- Keeps outside air out between a turning disc and the fixed floor above it, in a robot that holds on to glass by suction.
- Datum: the disc's axis and the top of its plate.
- The disc has a groove from 43.35 to 46.05 mm radius; its inner wall is 1.6 mm high and its outer wall 1.0 mm.
- The floor is smooth ABS, 3.5 mm above the plate. It is unbroken only between 45 and 50.8 mm radius.
- Inside, the air is 2.8 kPa below ambient.
- 70 rpm, both ways, greased. The drive gives 1.0 N m, and the seal may take no more than a tenth of it.
- It must allow for moulded parts a few tenths out of flat.
- 120,000 a year.

Drag decides this one, so the seal touches with a thin lip and not with a squeezed ring. A bead 2.6 mm wide and 1.6 mm high is glued in the groove. From it a 0.8 mm lip rises outward at 33° to a tip at 49 mm radius, inside the unbroken track.

Leaning outward matters: the higher pressure is outside, and it lays the lip on the floor. The suction tightens its own seal, and the rubber needs little preload. Moulded free, the tip stands 4.0 mm above the plate, so the floor bends it down by 0.5 mm, which also takes up faces that are not flat. I estimate 3 N of contact force and 0.05 N m of drag, to be tested.

Nitrile rubber stands the grease. It is pressed in a mould parted at the lip's outer edge, so that the flash stays off the edge that seals.

CAD program (CadQuery, mm):

```python
"""Lip seal. A bead in the disc's groove, and a thin lip that leans outward, so that the outside air lays it on the base."""

import math
import cadquery as cq

WALL = 2.0
BASE_Z = 19.0
DISC_PLATE_Z = 13.5
SEAL_R = (43.4, 46.0)
SEAL_BEAD_H = 1.6
SEAL_TIP_R, SEAL_LIP_T, SEAL_ANGLE, SEAL_BEND = 49.0, 0.8, 33.0, 0.5  # drawn free: the base bends the lip down by SEAL_BEND


def polar(r, angle):
    return r * math.cos(math.radians(angle)), r * math.sin(math.radians(angle))


def lean(height, angle):
    return height * math.tan(math.radians(angle))


DISC_TOP_Z = DISC_PLATE_Z + WALL


def seal_lip():
    """The lip's upper and lower face, as (r, z) from root to tip."""
    tip = (SEAL_TIP_R, BASE_Z - DISC_TOP_Z + SEAL_BEND)
    across, slope = polar(SEAL_LIP_T, SEAL_ANGLE - 90), lean(1, SEAL_ANGLE)
    under = (tip[0] + across[0], tip[1] + across[1])
    root = SEAL_R[1] - 0.2
    return [(tip[0] - (tip[1] - SEAL_BEAD_H) / slope, SEAL_BEAD_H), tip], [(root, under[1] - (under[0] - root) * slope), under]


(inner, outer), (upper, lower) = SEAL_R, seal_lip()

result = (
    cq.Workplane("XZ")
    .polyline([(inner, 0), (outer, 0), (outer, lower[0][1] - 0.1), *lower, *upper[::-1], (inner, SEAL_BEAD_H)])
    .close()
    .revolve(360, (0, 0), (0, 1))
)
```
